- Central pressure housing of a crawler's front axle: it joins two motor housings and holds the electronics.
- Datum: hub's middle on the axle's axis; z along the axle; angles from aft, 90° up.
- Motor housings seat at z ±56: spigots 57.05 diameter, 20 long, each with two static X-rings for a 57.15 bore; four 6-32 screws on a 67 circle at 45°.
- Two round boards, 55 diameter, one facing each end; three M3 screws on a 46 circle at 45°, 135° and 270°, on 3 mm spacers. Wires pass between them.
- Three connectors, 7/16-20, stubs 12.7 long, 19 mm hexagons, face O-rings: one up, two aft. One 10-32 vacuum test screw.
- Loads: 5 bar outside; 5 N m bending from the wheels.
- Floats leave 40 mm radius near the ends.
- Sea water. 30 a year.

Pressure, two coaxial seal bores and connectors on flat seats make this a turned barrel with milled flats. It is 6061-T6, hard anodised against the sea, 76 mm in diameter and 112 mm long.

Each end is bored 57.15 mm, 33 mm deep, with a 59 mm lead-in for the rings. Between the bores stands a web 46 mm long with a 38 mm hole. Its faces take the boards, within reach from the open ends, and its hole passes the wires.

The connectors go through the web, where the metal is thickest: flats 33 mm from the axis leave 14 mm over the hole, more than the 12.7 mm stubs. The two aft ports are 32 mm apart, which leaves 13 mm between their hexagons for a spanner. The test port is on the front flat.

Outside the web the barrel is waisted to 63 mm. The wall there is 2.9 mm, and 5 bar gives 0.5 × 31.5/2.9 = 5.4 MPa. Full-diameter collars remain at the ends for the flange screws.

The model, in CadQuery:

```python
"""Front hub."""

import math
import cadquery as cq

M3 = (3, 0.5, 2.5)
UNC_6 = (3.5, 25.4 / 32, 2.7)  # 6-32 UNC
UNF_10 = (4.8, 25.4 / 32, 4.05)  # 10-32 UNF
UNF_PORT = (11.1, 25.4 / 20, 9.9)  # 7/16-20 UNF, for micro wet-mate bulkhead connectors
EDGE = 0.5  # broken edges and lead-ins
HUB_D, HUB_HALF, WAIST_D, HUB_FLAT = 76, 56, 63, 33
WEB_HALF, WEB_BORE, FRONT_WAIST = 23, 38, (26, 44.5)  # the front hub's web, and the stations of its waist
SEAL_BORE, SEAL_LEAD, SEAL_LEAD_L = 57.15, 59, 2.5  # gland of size 328 X-rings (AS568)
PORT_AT = 16
FLANGE_PCD, FLANGE_THREAD = 67, 7
BOARD_PCD = 46
BOARD_ANGLES = (45, 135, 270)
STANDOFF_THREAD = 7


def polar(radius, angle):
    return radius * math.cos(math.radians(angle)), radius * math.sin(math.radians(angle))


def ring_of(diameter, count, first=0):
    return [polar(diameter / 2, first + k * 360 / count) for k in range(count)]


def radial(angle, radius, z=0):
    """A plane on a round piece's side, looking outward."""
    return cq.Plane(origin=(*polar(radius, angle), z), xDir=(0, 0, 1), normal=(*polar(1, angle), 0))


def drill_depth(thread, depth):
    return round(depth + 1.7 * thread[1], 1)


def tapped_holes(thread, depth, points, z):
    """The room of blind tapped holes, from z down."""
    top = cq.Workplane("XY", origin=(0, 0, z))
    threads = top.pushPoints(points).circle(thread[0] / 2).extrude(-depth)
    drills = top.pushPoints(points).circle(thread[2] / 2).extrude(-drill_depth(thread, depth))
    return threads.union(drills)


def port(thread, angle, z=0):
    """The room of a port, from a flat to the hub's axis."""
    return cq.Workplane(radial(angle, HUB_FLAT, z)).circle(thread[0] / 2).extrude(-HUB_FLAT)


HUB_OUTSIDE = [(HUB_D - 2 * EDGE, HUB_HALF), (HUB_D, HUB_HALF - EDGE), (HUB_D, 0)]
HUB_INSIDE = [
    (WEB_BORE, 0),
    (WEB_BORE, WEB_HALF - EDGE),
    (WEB_BORE + 2 * EDGE, WEB_HALF),
    (SEAL_BORE, WEB_HALF),
    (SEAL_BORE, HUB_HALF - SEAL_LEAD_L),
    (SEAL_LEAD, HUB_HALF),
]
HUB_FLATS = (0, 90, 180)  # toward the skid's middle, up, and away from it
FLANGE_SCREWS = ring_of(FLANGE_PCD, 4, 45)
BOARD_SCREWS = [polar(BOARD_PCD / 2, angle) for angle in BOARD_ANGLES]

# A barrel with three flats, which run out into a waist on each side, and two collars for the flange screws
waist = (
    cq.Workplane("XY", origin=(0, 0, FRONT_WAIST[0]))
    .circle(HUB_D / 2)
    .circle(WAIST_D / 2)
    .extrude(FRONT_WAIST[1] - FRONT_WAIST[0])
)
hub = (
    cq.Workplane("XZ")
    .polyline([(d / 2, z) for d, z in HUB_INSIDE + HUB_OUTSIDE])
    .close()
    .revolve(360, (0, 0, 0), (0, 1, 0))
    .cut(waist)
    .cut(tapped_holes(UNC_6, FLANGE_THREAD, FLANGE_SCREWS, HUB_HALF))
    .cut(tapped_holes(M3, STANDOFF_THREAD, BOARD_SCREWS, WEB_HALF))
    .mirror("XY", union=True)
)
for angle in HUB_FLATS:
    hub = hub.cut(
        cq.Workplane(radial(angle, HUB_FLAT)).box(sum(FRONT_WAIST), HUB_D, HUB_D, centered=(True, True, False))
    )

# ports for the two jumpers and the ROV's cable
for angle, z in ((0, PORT_AT), (0, -PORT_AT), (90, 0)):
    hub = hub.cut(port(UNF_PORT, angle, z))
hub = hub.cut(port(UNF_10, 180))  # vacuum test port

result = hub
```
